The roof of a camera quadcopter is also the seat of its battery. It needs to be light, and the shop has no carbon-fibre sheet.

From the aircraft's centre, x forward:
- It rests on M3-threaded supports at (89.5, ±14.5), (±48.5, ±12.5) and (-106.5, ±12.5).
- Propeller discs 177.8 mm across turn about (±110, ±110), almost at the plate's height. Keep 3 mm clear of them.
- A rubber pad, 96 x 42 mm, is stuck on top about the centre.
- A 20 mm strap runs round plate and battery at x = 0 and must not creep along.
- The battery presses with up to 55 N, spread over the pad.
- Lock nuts at (±15.25, ±15.25) end 1.0 mm below the plate.
- A camera between the front supports can be tilted straight up. Its lens, 15 mm across, then stands through the plate's height from x = 87 forward.
- Yearly need: 3,000.

The discs come within 21.1 mm of the centre line beside the motors, so the ends of the plate are 34 mm wide, which leaves about 4 mm. Further in there is room, and it widens to 42 mm to carry the pad. At the middle it narrows to 37 mm over a length of 21 mm, and the strap lies in that waist. It has 0.5 mm of play either way, and stays 1.5 mm short of the lock nuts. In a waist of 29 mm it could creep 4.5 mm either way, onto the lock nuts, which leave it only 1.0 mm.

It is routed from 2.5 mm phenolic laminate. Treated as hinged at the posts, 97 mm apart, it sees 55 x 97 / 8 = 667 N mm, or 17 MPa at the waist. Strength is no problem; sag is. Hinged, it would sink 1.9 mm. Because it runs on to the end supports I expect less than half of that, against 1.0 mm above the lock nuts, and this must be tested.

Eight 3.2 mm holes take the screws. Six pockets, 1 mm deep, take out about a gram.

The part in FreeCAD (millimetres):

```python
"""Top plate."""

import FreeCAD as App
import Part
from FreeCAD import Vector
import math

TOP_T = 2.5
M3_HOLE = 3.2
CORNER_R = 1.3                      # of the outline, a little over its router bit's radius; the pockets' 1 mm corners need a 2 mm bit
POST_X, POST_Y, REAR_POST_X = 48.5, 12.5, -106.5
CAGE_X = 89.5
CAGE_Y = 14.5
QUADRANTS = [(1, 1), (1, -1), (-1, -1), (-1, 1)]    # front left, front right, rear right, rear left
TOP_EDGE = [(86, 8), (93, 12), (93, 17), (49, 17), (44, 21), (13.5, 21), (10.5, 18.5),
            (-10.5, 18.5), (-13.5, 21), (-44, 21), (-49, 17), (-107, 17), (-110.5, 14), (-110.5, 9), (-108, 6.5)]
TOP_POCKETS = [(53.5, 79, 55, 81.5), (-96, -58.5, -101, -55)]      # from and to of the middle pocket, and of those beside it
TOP_POCKET_W, TOP_POCKET_Y, TOP_POCKET_POINT, TOP_POCKET_DEPTH = 4.6, 7.4, 4.5, 1


def both_sides(half):
    """A closed outline from its left half."""
    return half + [(x, -y) for x, y in reversed(half)]


def corners(x, y):
    return [(sx * x, sy * y) for sx, sy in QUADRANTS]


def pair(x, y):
    return [(x, y), (x, -y)]


def outline(points, radius):
    """A polygon with its corners rounded."""
    points = [Vector(x, y, 0) for x, y in points]
    arcs = []
    for before, corner, after in zip(points[-1:] + points[:-1], points, points[1:] + points[:1]):
        u = (before - corner).normalize()
        v = (after - corner).normalize()
        half_angle = u.getAngle(v) / 2
        reach = radius / math.tan(half_angle)
        middle = (u + v).normalize() * (radius / math.sin(half_angle) - radius)
        arcs.append(Part.Arc(corner + u * reach, corner + middle, corner + v * reach).toShape())
    edges = []
    for arc, following in zip(arcs, arcs[1:] + arcs[:1]):
        edges.append(arc)
        edges.append(Part.LineSegment(arc.Vertexes[-1].Point, following.Vertexes[0].Point).toShape())
    return Part.Face(Part.Wire(edges))


POST_HOLES = corners(POST_X, POST_Y)
REAR_POST_HOLES = pair(REAR_POST_X, POST_Y)
TOP_HOLES = pair(CAGE_X, CAGE_Y) + POST_HOLES + REAR_POST_HOLES


def pointed(length, width, point):
    """A slot with pointed ends, about the origin."""
    end, side = length / 2, width / 2
    return [(end, 0), (end - point, side), (point - end, side), (-end, 0), (point - end, -side), (end - point, -side)]


inner, outer = TOP_POCKET_Y, TOP_POCKET_Y + TOP_POCKET_W
plate = outline(both_sides(TOP_EDGE), CORNER_R).extrude(Vector(0, 0, TOP_T))

pockets = []
for start, end, side_start, side_end in TOP_POCKETS:
    middle_pocket = outline(pointed(end - start, TOP_POCKET_W, TOP_POCKET_POINT), 1)
    pockets.append(middle_pocket.translated(Vector((start + end) / 2, 0, 0)))
    for side in (1, -1):
        pockets.append(outline([(side_start - 1, side * inner), (side_end + 1, side * inner),
                                (side_end - TOP_POCKET_POINT, side * outer), (side_start + TOP_POCKET_POINT, side * outer)], 1))
for pocket in pockets:
    floor = pocket.translated(Vector(0, 0, TOP_T - TOP_POCKET_DEPTH))
    plate = plate.cut(floor.extrude(Vector(0, 0, TOP_POCKET_DEPTH)))

for x, y in TOP_HOLES:
    plate = plate.cut(Part.makeCylinder(M3_HOLE / 2, TOP_T, Vector(x, y, 0)))

result = plate
Part.show(result)
```
